Please design the top plate of a 20 t yard carrier, 12 a year. It closes the frame from above and carries all that is bolted on. Datum: the carrier's centre, x across, y to the rear.

- Skins: sides at x = ±1700, rear straight at y = 2840. The front is bowed on 9400 mm with its tip at y = -2955, for 8° to each side, and runs on straight to the corners. Corners 100 mm. The skins' top edges reach 56 mm inward.
- Four flush hatches, 1397 x 1542 mm, centred at (±807.5, ±1665). They are 6 mm thick and lie on seals squeezed to 4 mm, on the beams that carry this plate.
- Load cradle: M24 at x = ±340 and ±968, y = ±273 and ±670; 25 mm pins at (±600, 0).
- Cabinets: M10 at x = ±1240 and ±1430, y = ±660. Cable bushes of 160 mm at (±1300, ±480).
- Antennas: M10 at (±1565, ±2700). Lifting rings: M36 at (±960, ±2650), into blocks below.

It stands in the rain and is walked on.

The hatches decide the thickness: 6 mm of plate on a 4 mm seal is flush with a 10 mm deck. I make it from S355, laser-cut and welded to the beams, so that it also works as the frame's top skin. The cradle's 20 t goes through it into the beams below, not across an open span.

The outline follows the skins 60 mm inside them and so leaves a 4 mm gap to their turned-in edges. The hatch openings are 1415 x 1560 mm, 9 mm larger than the hatches on every side.

The M24 holes are 26 mm wide, because the two 25 mm pins locate the cradle. M10 threads for cabinets and antennas are cut in the plate. The M36 threads run on into the blocks. Threads and pin holes are made after welding, when the frame has stopped moving.

The plate is walked on in the rain, and on smooth paint a wet foot slips, 1.2 m above the ground. So its top gets a gritted anti-slip coat wherever people step: two-part epoxy paint with aluminium oxide grit strewn into it. The coat goes on after the threads and pin holes are made, with these plugged. The seats of the cradle, cabinets, antennas and lifting rings are masked and stay free of grit, so that all of these bear flat. I ask the hatches' designer for the same coat on the hatches, so that they grip as well and stay flush.

The model, in OpenSCAD:

```openscad
// Deck.

$fn = 96;

HALF_W = 1700;
DECK_T = 10;
CORNER_R = 100;
BOW_R = 9400;
BOW = 8;
DECK_INSET = 60;
FASCIA_TIP = 2955;
CAP_TIP = 2840;
HATCH_X0 = 100;
HATCH_X1 = 1515;
HATCH_Y = 1665;
HATCH_L = 1560;
HATCH_X = (HATCH_X0 + HATCH_X1) / 2;
HATCH_W = HATCH_X1 - HATCH_X0;
HATCH_R = 12;
ANTENNA_X = 1565;
ANTENNA_Y = 2700;
DECK_PLUG_X = 960;
DECK_PLUG_Y = 2650;
LIFTING_THREAD = 36;
SHELF_Y = 480;
DECK_BUSH_D = 160;
DECK_BUSH_X = 1300;
CRADLE_BOLT_XS = [-968, -340, 340, 968];
CRADLE_BOLT_YS = [273, 670];
CRADLE_BOLTS = [for (s = [1, -1], x = CRADLE_BOLT_XS, y = CRADLE_BOLT_YS) [x, s * y]];
DOWELS = [[-600, 0], [600, 0]];
DOWEL_D = 25;
PLINTH_Y = 660;
CAB_BOLT_XS = [1240, 1430];
CLEAR_M24 = 26;

function polar(r, angle) = r * [cos(angle), sin(angle)];

function arc(centre, r, from, to, steps) =
    [for (i = [0 : steps]) centre + polar(r, from + (to - from) * i / steps)];

// Round holes in the sketch in hand.
module holes(points, d) {
    for (p = points) translate(p) circle(d = d);
}

// y on the flat between bow and corner.
function bow_y(tip, bow, inset, x) =
    BOW_R - tip - (BOW_R - inset - x * sin(bow)) / cos(bow);

// Plan of one end, inset from its skin and cut off at y = 0: side, corner, flat, bow.
module plan(tip, bow, inset) {
    x = HALF_W - CORNER_R;
    r = CORNER_R - inset;
    y = bow_y(tip, bow, CORNER_R, x);
    polygon([
        [x + r, 0],
        each arc([x, y], r, 0, bow - 90, 24),
        if (bow > 0) each arc([0, BOW_R - tip], BOW_R - inset, bow - 90, -bow - 90, 96),
        each arc([-x, y], r, -bow - 90, -180, 24),
        [-x - r, 0]
    ]);
}

DECK_BUSHES = [for (s = [-1, 1]) [DECK_BUSH_X, s * SHELF_Y]];
CAB_BOLTS = [for (s = [-1, 1], x = CAB_BOLT_XS) [x, s * PLINTH_Y]];

// Front right, front left, rear left, rear right.
function four(x, y) = [[x, -y], [-x, -y], [-x, y], [x, y]];

function and_turned(points) = [for (s = [1, -1], p = points) s * p];

// the top gets a gritted anti-slip coat, but not on the seats of what is bolted on
linear_extrude(height = DECK_T)
    difference() {
        union() {
            plan(FASCIA_TIP, BOW, DECK_INSET);
            rotate(180) plan(CAP_TIP, 0, DECK_INSET);
        }
        for (p = four(HATCH_X, HATCH_Y))
            translate(p)
                offset(r = HATCH_R)
                    square([HATCH_W - 2 * HATCH_R, HATCH_L - 2 * HATCH_R], center = true);
        holes(and_turned(DECK_BUSHES), DECK_BUSH_D);
        holes(CRADLE_BOLTS, CLEAR_M24);
        holes(DOWELS, DOWEL_D);
        holes(concat(and_turned(CAB_BOLTS), four(ANTENNA_X, ANTENNA_Y)), 10);
        holes(four(DECK_PLUG_X, DECK_PLUG_Y), LIFTING_THREAD);
    }
```
